- Covers the chain between a motor and a drive wheel under a tug, so that cables and fingers stay out. One for each wheel: 240 a year.
- Datum: wheel axle. x runs toward the motor, and "out" is measured from the drive module's middle.
- Chain: sprocket pitch radii 45.6 mm on the axle and 22.9 mm at x = 80. Link plates 8.3 mm high. The chain occupies 100.6 to 114.1 mm out. A connecting link closes it, and the link's clip adds up to 3.3 mm on one side.
- The motor shifts ±2 mm in x to tension the chain.
- The tyre's inner face is 120 mm out, and a turning hub of 80 mm diameter joins it to the sprocket.
- Mounting: the end face of an 8 mm plate at x = 122, 84 to 92 mm out. It has two M4 threads, 8 mm above and below the axle line.
- It must come off with the wheel in place.
- No load but its own weight and knocks. Dust.

Between chain and tyre there are only 5.9 mm, so the cover has to be thin sheet: 1.5 mm DC01, laser-cut with three flanges and two lips, and coated. Its face starts 115 mm out, 0.9 mm clear of the chain's pins and 3.5 mm from the tyre. The connecting link's clip must therefore face the mounting plate: on the tyre's side it could reach 117.4 mm out and strike the face.

Two long flanges follow the chain's slope of 16.4°. Their inner faces lie 9 mm off the pitch line, nearly 5 mm from the link plates, which leaves room for slack and for the motor's shift. They reach 17.5 mm back from the inside of the face, to 97.5 mm out, 1 mm clear of the heads of the motor's screws. That leaves a slot of 5.5 mm to the mounting plate, and the nip at the motor's sprocket lies 10.5 mm behind it. ISO 13857 asks for 10 mm behind a slot of up to 6 mm and for 20 mm behind one of up to 8 mm, so flanges 16 mm deep, with a slot of 7 mm, would let a fingertip reach the nip.

The third flange, 38 mm wide, reaches back to the mounting plate and takes both screws from the end, where a key gets in with the wheel fitted. The holes at its corners are 6.1 mm wide, over 30 mm from the nip; a flange 30 mm wide would leave 9 mm. Toward the axle the face ends in an arc of 43 mm radius, 3 mm clear of the hub. The tray is open on that side, so it slides off away from the wheel's axle, for which it needs 150 mm of free room.

The chain runs onto the wheel's sprocket at x = 13, so the long flanges start at x = 5. The mouth over the chain is 5.9 mm high there, and the nip lies 10 mm inside it. Flanges from x = 24 would stop 11 mm short of the nip. The lower flange stays 18 mm above the floor.

The mounting plate is only 70 mm high, and above and below it the chain's inner side would lie open. So each long flange has a lip that turns in behind the chain, from x = -40 to x = 60. It lies 94 to 95.5 mm out: 2 mm from the plate, 1.8 mm from the connecting link's clip and 5.1 mm from the chain's pins. Its edge stays 32 mm from the axle line, so that it slides past the motor's screws, whose washers reach 29.8 mm. Beyond x = 60 the gap between the flange and the plate's edge is 6.9 mm at most, and the nearest nip is over 26 mm away. The lips are bent first; a gooseneck punch then bends the long flanges.

Between the lips, a slot of 8.6 mm is left from the plate's rear edge, at x = -43, to the chain. The standard asks for 80 mm behind it, and the wheel's nips are only 57 mm away. A sliding tray can't close it, so the plate's designer is asked for a flat bar of 3 x 10 x 60 mm along that edge, centred on the axle line and held on the plate's outer face by two sunk M3 screws. It narrows the slot to 5.6 mm and stays 2.3 mm clear of the clip. The tray goes on once the chain is closed and tensioned, and comes off again to tension it. The tug runs only with the bar and the tray fitted.

The part in CadQuery (millimetres):

```python
"""Chain guard. A tray over the motor's sprocket and both runs of the chain, with lips behind the chain; z = 0 is the inside of its face."""

import math
import cadquery as cq


def sin(degrees):
    return math.sin(math.radians(degrees))


def cos(degrees):
    return math.cos(math.radians(degrees))


def both(size):
    return (size, -size)


CLEAR = {3: 3.4, 4: 4.5, 5: 5.5, 6: 6.6, 8: 9, 10: 11}  # ISO 273 medium
HOUSING_T = 8
CHEEK_X = 84
CHEEK_FRONT = 122
HUB_SHOULDER = 80
CHAIN_PITCH = 9.525
CHAIN_LINKS = 40
WHEEL_TEETH = 30
MOTOR_TEETH = 15
WHEEL_PITCH_R, MOTOR_PITCH_R = (CHAIN_PITCH / 2 / sin(180 / n) for n in (WHEEL_TEETH, MOTOR_TEETH))
MOTOR_Y = 80
for _ in range(20):  # the centre distance at which the chain closes
    CHAIN_SLOPE = math.degrees(math.asin((WHEEL_PITCH_R - MOTOR_PITCH_R) / MOTOR_Y))
    CHAIN_RUN = (CHAIN_LINKS - WHEEL_TEETH * (0.5 + CHAIN_SLOPE / 180) - MOTOR_TEETH * (0.5 - CHAIN_SLOPE / 180)) / 2
    MOTOR_Y = CHAIN_RUN * CHAIN_PITCH / cos(CHAIN_SLOPE)
GUARD_T, GUARD_X, GUARD_GAP, GUARD_DEEP, GUARD_FROM, GUARD_NOSE_W, GUARD_SCREWS = 1.5, 115, 9, 17.5, 1, 38, both(8)
GUARD_RELIEF = 4  # the long bends stop this far short of the sheet's ends
LIP_DEEP, LIP_TO, LIP_EDGE = 21, 60, 32  # the lips' edges slide past the motor's screws
LIP_TAIL = [(-20, 51), (-40, 36), (-40, LIP_EDGE)]  # covers the chain's inner side round the wheel's sprocket
Z = cq.Vector(0, 0, 1)

tip = CHEEK_FRONT - GUARD_T


def rim(x):  # the line from which the long flanges bend
    return (WHEEL_PITCH_R + GUARD_GAP - GUARD_T - x * sin(CHAIN_SLOPE)) / cos(CHAIN_SLOPE)


def flange(plane, deep=GUARD_DEEP):
    return (
        cq.Workplane(plane)
        .moveTo(-3, GUARD_T)
        .hLineTo(0)
        .tangentArcPoint((2 * GUARD_T, -GUARD_T), relative=False)
        .vLineTo(-deep)
        .hLineTo(GUARD_T)
        .vLineTo(-GUARD_T)
        .tangentArcPoint((0, 0), relative=False)
        .hLineTo(-3)
        .close()
    )


def lip(plane):  # deepens a long flange and turns in behind the chain
    return (
        cq.Workplane(plane)
        .moveTo(-3, -LIP_DEEP)
        .hLineTo(0)
        .tangentArcPoint((2 * GUARD_T, 2 * GUARD_T - LIP_DEEP), relative=False)
        .vLineTo(3 - GUARD_DEEP)
        .hLineTo(GUARD_T)
        .vLineTo(2 * GUARD_T - LIP_DEEP)
        .tangentArcPoint((0, GUARD_T - LIP_DEEP), relative=False)
        .hLineTo(-3)
        .close()
    )


guard = (
    cq.Workplane("XY")
    .polyline([(GUARD_FROM, -rim(GUARD_FROM)), (tip, -rim(tip)), (tip, rim(tip)), (GUARD_FROM, rim(GUARD_FROM))])
    .close()
    .extrude(GUARD_T)
    .cut(cq.Workplane("XY").circle(HUB_SHOULDER / 2 + 3).extrude(GUARD_T))
)

for s in both(1):
    out = cq.Vector(sin(CHAIN_SLOPE), s * cos(CHAIN_SLOPE), 0)
    for end, section in ((tip, flange), (LIP_TO, lip)):
        middle = (GUARD_FROM + end) / 2
        plane = cq.Plane((middle, s * rim(middle), 0), out, out.cross(Z))
        length = ((end - GUARD_FROM) / 2 - GUARD_RELIEF) / cos(CHAIN_SLOPE)
        guard = guard.union(section(plane).extrude(length, both=True))
    outline = [(LIP_TO, LIP_EDGE), (LIP_TO, rim(LIP_TO)), (GUARD_FROM, rim(GUARD_FROM)), *LIP_TAIL]
    guard = guard.union(
        cq.Workplane("XY", origin=(0, 0, -LIP_DEEP))
        .polyline([(x, s * y) for x, y in outline])
        .close()
        .extrude(GUARD_T)
    )

nose = cq.Plane((tip, 0, 0), (1, 0, 0), (0, -1, 0))
guard = guard.union(flange(nose, GUARD_X - CHEEK_X + 2).extrude(GUARD_NOSE_W / 2, both=True))
guard = guard.cut(
    cq.Workplane("YZ", origin=(CHEEK_FRONT + GUARD_T, 0, CHEEK_X + HOUSING_T / 2 - GUARD_X))
    .pushPoints([(y, 0) for y in GUARD_SCREWS])
    .circle(CLEAR[4] / 2)
    .extrude(-GUARD_T)
)

result = guard
```
